This part encloses and aligns the drive of an electric valve actuator. Origin: the upright output axis at worm height, Z up.

- Base, Z −65: ISO 5211 F10, four M10 on 102 mm, 70 mm spigot 3 high. 50 N m, about 100 stalled.
- Output: 68 × 15 mm bearing on Z −50, 62 × 7 mm seal below.
- Worm along Y at X −50, Z 0: bearings 32 × 10 mm from Y −54 and 46.8, fitted from +Y.
- Motor along Y at X 88, Z 0: 80 × 102 mm, fitted from +Y, needs cooling.
- Gear plate on Y 57. Its 7 mm axle ends enter at X 28, Z 0 and X −7.8, Z −14.1.
- Switch deck on Z 43. Gasketed covers on Z 55 and Y 62, terminal box on X −108.
- Key holder: two M8 studs on Y −57, X ±21.5, Z −17.
- IP67, outdoors. Two people lift valve and actuator together.
- 2,000 a year.

Many parts must sit in line inside a watertight box that people have to lift. Iron would weigh 2.7 times as much as aluminium, so I use A380. Die casting forms the 4 mm walls and the many bosses directly. Only joints, bores and threads are machined. Walls are drafted, and pockets under the base and pads keep the metal even.

Both worm bearings share one 32 mm bore, cut from the gear side to Y −54. They are therefore in line, and the worm slides in complete. The output bearing is pressed into its 68 mm seat, with the seal's 62 mm bore directly below.

Two 7 mm bores take the axle ends. They fix the gear plate to the worm's position, so the last gear mesh keeps its distance.

The motor lies in an 84 mm barrel with cooling fins outside, 4 mm thick between 8 mm slots. Behind the slots the wall is thinner than elsewhere, 1.8 to 2.5 mm, which die casting still fills. The top gasket face is milled flat. The M10 threads in the base are 18.5 mm deep, as aluminium threads are weaker than steel ones.

CAD program (CadQuery, mm):

```python
"""Housing."""

from math import acos, cos, degrees, radians, sin, tan
import cadquery as cq

DRAFT = 1.1
DEEP_DRAFT = 0.6
SPIGOT_D = 70
SPIGOT_H = 3
F10_PCD = 102
BASE, BASE_X, HALF_H, HALF_W, END_X, NOSE_X, RIM_H, SKIN = -65, 69, 55, 57, -108, 138, 5, 4
NOSE_TIP, NOSE = NOSE_X + 0.4, [(NOSE_X, 30), (127, 45), (88, 54)]
GEAR_CASE = [*NOSE, (65, 54), (44, 44), (-75, 44), (-90, 30)]
GEAR_SCREWS = [(125, 39.5), (10, 38), (-72, 38), (-72, -38), (10, -38), (125, -39.5)]
SLOTS, SLOT_PITCH, SLOT_W, SLOT_DEPTH, SLOT_FROM, MID_RIB, BARREL_BORE = 6, 12, 8, 5.5, 73, 8, 84
COVER_X = 68
COVER_SCREWS = [(x, y) for x in (63, -34, -103) for y in (52, -52)]
TBOX_Z = 5
STUD_X = 21.5
STUD_Z = -17
STUD_PAD = 8
STUD_TAP = 12
MOTOR_X = 88
HAND_X = 28
WORM_X = -50
AXLE_SEAT = 7
AXLE_NOSE = 6
LEAD_WAY = (55, 39)
CHANNEL_TOP = 36
GROMMET_HOLE = 12
GROMMET_Z = 38.8
SPUR_M = 1
PINION_Z = 18
IDLER_Z = 25
HAND_Z = 52
FINAL_Z = 64
WORM_FRONT = -44
WORM_REAR = 46.8
OUTPUT_SEAT = -50
OUTPUT_SEAL = (38, 62, 7)
DECK_Z = 43
B6008 = (40, 68, 15)
B6201 = (12, 32, 10)
SNUG = 0.02
PLATE_SCREWS = [(38, 33), (-22, 33), (-78, 25), (-78, -25), (-22, -33), (38, -33)]
DECK_SCREWS = [(56, 26), (-71, 36), (-71, -8), (56, -26)]
DECK_DOWELS = [(56, -37), (-71, 6)]
TBOX_SCREWS, WIRE_WAY, WIRE_WAY_D = [(u, v) for u in (36, -36) for v in (40, -50)], (0, 27), 24
THREADS = {4: (0.7, 3.3), 5: (0.8, 4.2), 8: (1.25, 6.8), 10: (1.5, 8.5)}  # pitch, tap drill
COVER_MID, COVER_L = (COVER_X + END_X) / 2, COVER_X - END_X
REAR = cq.Plane((0, HALF_W, 0), (1, 0, 0), (0, 1, 0))
RIM = cq.Plane((0, HALF_W + RIM_H, 0), (1, 0, 0), (0, 1, 0))
RIM_INWARD = cq.Plane((0, HALF_W + RIM_H, 0), (1, 0, 0), (0, -1, 0))
FRONT = cq.Plane((0, -HALF_W, 0), (1, 0, 0), (0, -1, 0))
END = cq.Plane((END_X, 0, TBOX_Z), (0, -1, 0), (-1, 0, 0))


def polar(r, angle):
    return r * cos(radians(angle)), r * sin(radians(angle))


def bolt_circle(d, n=4, first=45):
    return [polar(d / 2, first + 360 * k / n) for k in range(n)]


def mirrored(half):
    return [*half, *[(u, -v) for u, v in reversed(half)]]


def level(z, way=1):
    return cq.Plane((0, 0, z), (1, 0, 0), (0, 0, way))


def holes(plane, places, d, depth):
    return cq.Workplane(plane).pushPoints(places).circle(d / 2).extrude(-depth)


def tapped(plane, places, d, depth):
    pitch, drill = THREADS[d]
    return holes(plane, places, d, depth).union(holes(plane, places, drill, depth + 2 * pitch))


def bosses(plane, places, d, height):
    """Drafted round bosses, d across at their tips."""
    foot = d / 2 + height * tan(radians(DRAFT if height < 50 else DEEP_DRAFT))
    cone = cq.Solid.makeCone(foot, d / 2, height)
    return cq.Workplane(plane).pushPoints(places).eachpoint(lambda place: cone.moved(place), True)


def blocks(plane, places, size, corner, height, draft):
    """Drafted blocks with rounded corners, of the given size at their feet."""
    foot = cq.Sketch().rect(*size).vertices().fillet(corner)
    return cq.Workplane(plane).pushPoints(places).placeSketch(foot).extrude(height, taper=draft)


def closed(points):
    return cq.Wire.makePolygon(points, close=True)


def outer_wire(sketch):
    return next(iter(sketch)).outerWire()


def drafted(plane, sketch, height, draft):
    """A solid on one outline, its sharp corners kept sharp as it narrows."""
    foot = outer_wire(sketch)
    tip = foot.offset2D(-height * tan(radians(draft)), "intersection")[0].moved(cq.Location((0, 0, height)))
    return cq.Workplane(obj=cq.Solid.makeLoft([foot, tip]).moved(plane.location))


def across(sketch):
    """A solid over the whole width of the housing."""
    return cq.Workplane("XZ", origin=(0, HALF_W, 0)).placeSketch(sketch).extrude(2 * HALF_W)


def polygon(half, corner=3):
    return cq.Sketch().face(closed(mirrored(half))).vertices().fillet(corner)


def gear_room(wall, boss):
    """What lies inside the gear case's wall and screw bosses."""
    return (
        cq.Sketch()
        .face(closed(mirrored(GEAR_CASE)).offset2D(-wall, "intersection")[0])
        .push(GEAR_SCREWS)
        .circle(boss, mode="s")
        .clean()
        .reset()
        .vertices()
        .fillet(1)
    )


def second_idler():
    near, far, span = SPUR_M * (HAND_Z + IDLER_Z) / 2, SPUR_M * (FINAL_Z + IDLER_Z) / 2, HAND_X - WORM_X
    u, v = polar(near, degrees(acos((near**2 + span**2 - far**2) / (2 * near * span))))
    return HAND_X - u, v


SHAFTS = [(MOTOR_X, 0), (MOTOR_X - SPUR_M * (PINION_Z + IDLER_Z) / 2, 0), (HAND_X, 0), second_idler(), (WORM_X, 0)]
STUDS = [(STUD_X, STUD_Z), (-STUD_X, STUD_Z)]


def nose_outline(inset):
    nose = closed(mirrored([*NOSE, (SLOT_FROM - 11.5, HALF_H + 2)]))
    return cq.Sketch().face(nose.offset2D(-inset)[0])


def motor_outline(grow=0):
    channel = [(0, CHANNEL_TOP), (0.7 - BARREL_BORE / 2, CHANNEL_TOP), (-BARREL_BORE / 2, 0), (-BARREL_BORE / 2, -38), (-19, -47)]
    outline = (
        nose_outline(SLOT_DEPTH + 1.5)
        .push([(MOTOR_X, 0)])
        .circle(BARREL_BORE / 2)
        .clean()
        .face(closed(channel))  # channel for the leads
        .clean()
        .reset()
    )
    if grow:
        outline = cq.Sketch().face(outer_wire(outline).offset2D(grow)[0])
    return outline


def motor_room():
    outline = motor_outline().push(GEAR_SCREWS).circle(4.5, mode="s").clean().reset()
    return drafted(RIM_INWARD, outline, 2 * HALF_W + RIM_H - SKIN, DEEP_DRAFT)


def worm_chamber():
    """The room under the top cover, less its partition, pads and bosses"""
    floor, step, wall = SKIN - HALF_H, SKIN - BASE_X, MOTOR_X - BARREL_BORE / 2 - SKIN
    room = (
        cq.Sketch()
        .push([(COVER_MID, 1.5)])
        .rect(COVER_L - 2 * SKIN, 2 * (HALF_W - SKIN) - 3)
        .reset()
        .vertices()
        .fillet(2)
    )
    chamber = drafted(level(HALF_H, -1), room, HALF_H - BASE - SKIN, DEEP_DRAFT)
    chamber = chamber.cut(across(
        motor_outline(SKIN)
        .face(closed([(wall - 0.7, BASE), (MOTOR_X, BASE), (MOTOR_X, 0), (wall, 0)]))
        .face(closed([(END_X, BASE), (step + 0.5, BASE), (step, floor), (-69, floor), (-70, DECK_Z - 2),
                      (-72.5, DECK_Z - 2), (-73.5, floor), (END_X, floor)]))
        .clean()
    ))

    # pads for the worm's bearings
    places = [(WORM_X + 0.7, y) for y in (WORM_REAR + 10.2, WORM_FRONT - 9)]
    slot = (
        cq.Workplane("XZ", origin=(0, HALF_W, 0))
        .center(WORM_X, BASE / 2)
        .slot2D(44.5 - BASE, 44.5, 90)
        .extrude(2 * HALF_W)
    )
    chamber = chamber.cut(blocks(level(BASE), places, (43, 19.5), 3, 20 - BASE, DEEP_DRAFT).intersect(slot))

    pads = [(x, STUD_PAD - HALF_W, z + 6, 16, 19.5) for x, z in STUDS] + [(END_X, u, HALF_H - SKIN, 18.4, 10.4) for u, _ in TBOX_SCREWS[::2]]
    for x, y, z, *size in [*pads, (bolt_circle(F10_PCD)[2][0], WORM_FRONT, BASE + 24, 12, 19.5)]:  # the last is a web to the nearest boss
        chamber = chamber.cut(blocks(level(BASE), [(x, y)], size, 3, z - BASE, DEEP_DRAFT))
    return (
        chamber
        .cut(bosses(level(BASE), COVER_SCREWS, 8, HALF_H - BASE))
        .cut(bosses(level(BASE), DECK_SCREWS + DECK_DOWELS, 8, DECK_Z - BASE))
        .cut(bosses(level(BASE), bolt_circle(F10_PCD), 15, 25))
        .cut(bosses(level(BASE), [(side * (STUD_X + 8), -40) for side in (1, -1)], 7, 24))  # webs from the studs' pads
        .cut(bosses(level(BASE), [(0, 0)], B6008[1] + 7, OUTPUT_SEAT + B6008[2] - BASE))
    )


def housing_casting():
    housing = across(cq.Sketch().face(closed([
        (NOSE_TIP, 0), *NOSE, (SLOT_FROM, HALF_H), (END_X, HALF_H), (END_X, -HALF_H), (-BASE_X - 0.3, -HALF_H),
        (-BASE_X, BASE), (BASE_X, BASE), (BASE_X + 0.3, -HALF_H), (SLOT_FROM, -HALF_H), *mirrored(NOSE)[3:],
    ])))

    # rim under the gear cover
    housing = housing.union(drafted(REAR, polygon(GEAR_CASE), RIM_H, 2))
    housing = housing.cut(drafted(RIM_INWARD, gear_room(SKIN, 6), RIM_H, 2))

    # slots between the cooling fins
    slots = (
        cq.Workplane(level(-HALF_H - 1))
        .center(SLOT_FROM + 40, 0)
        .rarray(1, SLOT_PITCH, 1, SLOTS)
        .rect(80, SLOT_W)
        .extrude(HALF_H + 1 - MID_RIB / 2, taper=DRAFT)
        .mirror("XY", union=True)
    )
    housing = housing.cut(slots.cut(across(nose_outline(SLOT_DEPTH))))

    # pocket under the motor
    pocket = blocks(level(BASE), [(BASE_X - 13, 0)], (19, 2 * (HALF_W - SKIN)), 3, 30, 2)
    housing = housing.cut(pocket.cut(across(motor_outline(SKIN))))

    # pockets under the studs' pads
    places = [(x, STUD_PAD - HALF_W) for x, _ in STUDS]
    housing = housing.cut(blocks(level(BASE), places, (10, 10), 2, STUD_Z - 7 - BASE, DRAFT))

    # pockets under the worm's bearings
    seat = holes(FRONT, [(WORM_X, 0)], B6201[1] + 2 * SKIN, HALF_W)
    for x, y, *size, top in ((2, WORM_FRONT - 6, 38, 8, -13.5), (20, WORM_FRONT - 6, 18, 7.6, -25), (0, WORM_REAR + 5.3, 34, 5.6, -39)):
        housing = housing.cut(blocks(level(BASE), [(WORM_X + x, y)], size, 2, top - BASE, DRAFT).cut(seat))

    return (
        housing
        .cut(bosses(level(-HALF_H), COVER_SCREWS[4:], 4.5, 30))  # thin the two tall corners from below
        .cut(worm_chamber())
        .cut(motor_room())
    )


result = (
    housing_casting()
    .cut(holes(level(BASE, -1), [(0, 0)], SPIGOT_D, SPIGOT_H + 0.5))
    .cut(holes(level(0), [(0, 0)], OUTPUT_SEAL[1], -BASE))
    .cut(holes(level(0), [(0, 0)], B6008[1] - SNUG, -OUTPUT_SEAT))
    .cut(tapped(level(BASE, -1), bolt_circle(F10_PCD), 10, 18.5))
    .cut(tapped(level(HALF_H), COVER_SCREWS, 4, 10))
    .cut(tapped(level(DECK_Z), DECK_SCREWS, 4, 9.5))
    .cut(holes(level(DECK_Z), DECK_DOWELS, 4, 9))
    .cut(holes(level(DECK_Z), [LEAD_WAY], GROMMET_HOLE + 5, DECK_Z - GROMMET_Z))
    .cut(holes(level(DECK_Z), [LEAD_WAY], GROMMET_HOLE, 10))
    .cut(holes(REAR, [(WORM_X, 0)], B6201[1], HALF_W - WORM_FRONT + B6201[2]))  # H7: the outer rings slide in
    .cut(holes(REAR, [(WORM_X, 0)], B6201[1] - 6, HALF_W - WORM_FRONT + B6201[2] + 0.5))
    .cut(holes(REAR, SHAFTS[2:4], AXLE_SEAT, AXLE_NOSE + 1))
    .cut(holes(REAR, SHAFTS[2:4], AXLE_SEAT - 0.2, 10))
    .cut(holes(REAR, PLATE_SCREWS, 4, 10))
    .cut(tapped(RIM, GEAR_SCREWS, 5, 8.3))
    .cut(tapped(FRONT, STUDS, 8, STUD_TAP))
    .cut(holes(END, TBOX_SCREWS, 4, 12))
    .cut(holes(END, [WIRE_WAY], WIRE_WAY_D, 8))
)
```
